A slim sensor shaft, 4.5 across and ground, runs through a robot joint's hollow rotor and has to be kept central near its free end, where it carries a small magnet. The bush that does this sits in the rotor hub's 10.3 bore, which is broached with spline grooves, and lies against the end of the sun shaft pressed in from the other side. From that end the hub's bore is open for 10.6. The sun shaft's own bore is 5.0, and the sensor shaft mustn't touch it. The two turn at up to 950 rpm against each other, with almost no side load and a little grease; 500 joints a year.

Rubbing speed is π × 0.0045 m × 950 / 60 = 0.22 m/s with hardly any load, so a plain greased bush is enough and a rolling bearing would be wasted. Phosphor bronze runs well on ground stainless or steel, and the bush is turned off rod in one setting.

The bore is 4.6. That gives 0.05 of play a side, well under the 0.25 in the sun shaft's bore, so the bush takes the contact first.

The outside is 10.24, which slides into the 10.3 bore with 0.03 a side for retaining compound. It touches only the lands between the spline grooves. A press fit there isn't needed, as the bush carries no thrust.

It is 3 long, and the sun shaft's end sets its depth during bonding. Chamfers of 0.3 at both ends lead the sensor shaft in when it is pushed through blind.

CAD program (CadQuery, mm):

```python
"""Guide bush, drawn in its place in the joint: z runs forward along the axis from the rear cover's outer face, and the sun shaft's end is at Z_SUN."""

import cadquery as cq

EDGE = 0.3
BOND = 0.06
SPLINE_BORE_D = 10.3
Z_SUN = 19.5
FEEDBACK_D = 4.5
BUSH_L = 3
BUSH_PLAY = 0.1

bush = (
    cq.Workplane("XY", origin=(0, 0, Z_SUN - BUSH_L))
    .circle((SPLINE_BORE_D - BOND) / 2)
    .circle((FEEDBACK_D + BUSH_PLAY) / 2)
    .extrude(BUSH_L)
    .edges("%CIRCLE")
    .chamfer(EDGE)
)

result = bush
```
